The mouth of a hydraulic cylinder needs a screwed end that guides and seals a 40 mm chromed rod at up to 210 bar. The barrel is 76 mm across outside. From its end face downward there is an M68 × 1.5 thread for 18 mm and a 63 mm bore from 27 mm on; the rod-side oil port's relief reaches its full depth 42 mm down. The piston strikes this part at full stroke with up to 65.5 kN. Above the face, the rod's end fitting comes down to 21 mm. Bought seals are a 40 × 50 × 7 wiper, a 40 × 48 × 6.3 rod seal, 15 × 2.5 guide tape and a 58 × 3 O-ring with a 1.3 mm backup ring. Mud and rain reach the outside, and it must unscrew in the field. We make 50 a year.

Everything must run true to the rod, so spigot, thread, bore and seal grooves are turned in one chucking. Ductile iron cuts cleanly. The rod runs on the guide tape, and the 40.4 mm bore keeps it off the metal.

From the outside in come wiper, rod seal and guide band, so the band works in oil. The O-ring sits near the inner end in a 58.2 mm groove; in the 63 mm bore its 3 mm cord is squeezed to 2.4 mm. The backup ring shares that groove.

The part reaches 40 mm into the barrel and stops 2 mm short of where the port's relief reaches its full depth. The thread has 13 mm of full length, so the piston's blow shears it at about 65,500 / (π × 68 × 13 / 2) = 47 MPa.

A 12 mm flange bears on the barrel and stays clear of the rod's end fitting. Two 6 mm holes in its rim take a hook spanner.

CAD program (FreeCAD, mm):

```python
"""Gland. The flange bears on the barrel at z = 0."""

from math import radians, tan

import FreeCAD as App
import Part
from FreeCAD import Vector

BORE = 63
ROD_D = 40
BARREL_D = 76
GLAND_THREAD = 68
GLAND_THREAD_L = 17
GLAND_L = 40
GLAND_FLANGE_T = 12
SPANNER_D = 6
SPANNER_DEPTH = 6
GLAND_PLAY = 0.1
ROD_PLAY = 0.4
GLAND_RELIEF_D = 65.6
GLAND_RELIEF_W = 3
WIPER = (50, 7)  # seat diameter and depth
ROD_SEAL_GROOVE = (48, -9, 7)  # diameter, lower flank and width
ROD_BAND_GROOVE = (45, -32, 15)
GLAND_RING_GROOVE = (58.2, -35.5, 5.5)


def turned(*profile):
    """Revolves a profile of (diameter, z) corners about Z."""
    points = [Vector(d / 2, 0, z) for d, z in profile]
    section = Part.Face(Part.makePolygon(points + points[:1]))
    return section.revolve(Vector(0, 0, 0), Vector(0, 0, 1), 360)


def ring(inside, outside, z, width):
    return turned((inside, z), (outside, z), (outside, z + width), (inside, z + width))


def drilling(at, along, *steps):
    """The room left by stepped tools, each (diameter, depth); the last one is a drill with a 140 degree point."""
    corners, above = [(0, -2)], -2
    for d, depth in steps:
        corners += [(d, above), (d, depth)]
        above = depth
    room = turned(*corners, (0, above + steps[-1][0] / 2 * tan(radians(20))))
    room.Placement = App.Placement(at, App.Rotation(Vector(0, 0, 1), along))
    return room


bore, spigot, top = ROD_D + ROD_PLAY, BORE - GLAND_PLAY, GLAND_FLANGE_T
gland = turned(
    (bore + 1, -GLAND_L), (spigot - 1.5, -GLAND_L), (spigot, 2 - GLAND_L), (spigot, -GLAND_THREAD_L),
    (GLAND_THREAD - 2, -GLAND_THREAD_L), (GLAND_THREAD, 1 - GLAND_THREAD_L), (GLAND_THREAD, -GLAND_RELIEF_W),
    (GLAND_RELIEF_D, -GLAND_RELIEF_W), (GLAND_RELIEF_D, 0), (BARREL_D - 1, 0), (BARREL_D, 0.5),
    (BARREL_D, top - 1), (BARREL_D - 2, top), (WIPER[0] + 1, top), (WIPER[0], top - 0.5), (WIPER[0], top - WIPER[1]),
    (bore, top - WIPER[1]), (bore, 0.5 - GLAND_L))
gland = gland.cut(ring(GLAND_RING_GROOVE[0], BORE, *GLAND_RING_GROOVE[1:]))
for groove in (ROD_SEAL_GROOVE, ROD_BAND_GROOVE):
    gland = gland.cut(ring(ROD_D, *groove))
for side in (-1, 1):
    gland = gland.cut(drilling(Vector(side * BARREL_D / 2, 0, top / 2), Vector(-side, 0, 0), (SPANNER_D, SPANNER_DEPTH)))

result = gland
Part.show(result)
```
